A rail crane's driven wheel turns with this axle. Take the wheel's middle as datum: its hub is 130 long with a 130 bore and 200 outside. Two spherical roller bearings, 110 bore and 53 wide, start 110 to each side. A seal for a 120 shaft runs between hub and bearing on both sides, and one for a 100 shaft lies outside the bearing on the drive side. There a gearmotor of 350 kg hangs on the axle by its 80 mm hollow shaft, from 205 to 505, with a 22 × 14 × 140 key and a washer and M20 bolt at the far end. The wheel carries up to 64 kN in service and about 240 kN when the crane's buffer hits an end stop; torque is 1,910 N m, with peaks of 2,870. Yearly need: 60.

All the seats are round and concentric, so it is turned from 42CrMo4 bar and the seats are ground. Diameters step down from the wheel, so each part slides freely to its own seat: 130.1, 120, 110.04, 100 and 79.97. A 138 collar beside the hub locates the wheel.

The wheel is shrunk on with 0.1 mm of interference. That gives about 47 MPa, which at a grip of 0.12 holds some 19 kN m, so the wheel needs no key.

When the buffer hits an end stop, bending beside the hub is 120 kN × 71.5 mm on a 120 shaft, or 51 MPa. Peak torque gives 29 MPa in the 80 end. The key is the busiest place: 72 kN on 118 × 5 mm, or 122 MPa.

The axle stops at 475, 30 short of the hollow shaft's end, so the washer bears on the gearmotor and pulls it home.

The model, in FreeCAD:

```python
"""Drive axle."""

import FreeCAD as App
import Part
from FreeCAD import Vector

PITCH = {3: 0.5, 4: 0.7, 5: 0.8, 6: 1, 8: 1.25, 10: 1.5, 12: 1.75, 16: 2, 20: 2.5, 24: 3}
LEAD_IN = 1
WHEEL_HUB = 130
WHEEL_BORE = 130
BEARING_BORE = 110
BEARING_X = 110
INNER_SEAL, OUTER_SEAL = (120, 150, 12), (100, 130, 12)  # DIN 3760
AXLE_END, DRIVE_D, DRIVE_START, DRIVE_END, DRIVE_KEY = 165, 80, 205, 505, (22, 14, 140, 9)  # key DIN 6885: width, height, length, depth in the shaft
AXLE_SEATS = (BEARING_BORE + 0.04, INNER_SEAL[0], WHEEL_BORE + 0.1)  # ground: bearing, seal, wheel
DRIVE_X = (DRIVE_START + DRIVE_END) / 2


def blind_hole(piece, diameter, depth, z):
    """Cuts a tapped hole down from a face at z, with the core drill's run-out and point below."""
    core, deep = round(diameter - PITCH[diameter], 1), depth + diameter / 2
    point = 0.3 * core
    piece = piece.cut(Part.makeCylinder(diameter / 2, depth, Vector(0, 0, z - depth)))
    piece = piece.cut(Part.makeCylinder(core / 2, deep, Vector(0, 0, z - deep)))
    return piece.cut(Part.makeCone(0, core / 2, point, Vector(0, 0, z - deep - point)))


def turned(*corners, lead_in=LEAD_IN):
    """Revolves the section through these (diameter, z) corners, given anticlockwise; outer corners get a lead-in."""
    points, section = [Vector(d / 2, 0, z) for d, z in corners], []
    for before, here, after in zip(points[-1:] + points, points, points[1:] + points[:1]):
        come, go = (here - before).normalize(), (after - here).normalize()
        sharp = lead_in and here.x > 0 and come.cross(go).y < -0.99
        section += [here - come * lead_in, here + go * lead_in] if sharp else [here]
    face = Part.Face(Part.makePolygon(section + section[:1]))
    return face.revolve(Vector(0, 0, 0), Vector(0, 0, 1), 360)


def key_shape(key, shaft, z):
    """A round-ended key, or its seat, on the +X side of a shaft along Z."""
    width, height, length, depth = key
    x, r, straight = shaft / 2 - depth, width / 2, (length - width) / 2
    a, b = Vector(x, -r, z - straight), Vector(x, r, z - straight)
    c, d = Vector(x, r, z + straight), Vector(x, -r, z + straight)
    wire = Part.Wire([
        Part.Arc(a, Vector(x, 0, z - length / 2), b).toShape(),
        Part.LineSegment(b, c).toShape(),
        Part.Arc(c, Vector(x, 0, z + length / 2), d).toShape(),
        Part.LineSegment(d, a).toShape(),
    ])
    return Part.Face(wire).extrude(Vector(height, 0, 0))


def axle_seats():
    """From the end away from the gearmotor: bearing seat, seal land, shrink seat, collar, seal land, bearing seat."""
    hub, (journal, land, seat) = WHEEL_HUB / 2, AXLE_SEATS
    return [(0, -AXLE_END), (journal, -AXLE_END), (journal, -BEARING_X), (land, -BEARING_X), (land, -hub), (seat, -hub), (seat, hub),
            (138, hub), (138, hub + 10), (land, hub + 10), (land, BEARING_X), (journal, BEARING_X), (journal, AXLE_END)]


end = DRIVE_END - 30
piece = turned(*axle_seats(), (OUTER_SEAL[0], AXLE_END), (OUTER_SEAL[0], DRIVE_START), (DRIVE_D - 0.03, DRIVE_START), (DRIVE_D - 0.03, end), (0, end))
piece = piece.cut(key_shape(DRIVE_KEY, DRIVE_D, DRIVE_X))
piece = blind_hole(piece, 20, 42, end)

result = piece
Part.show(result)
```
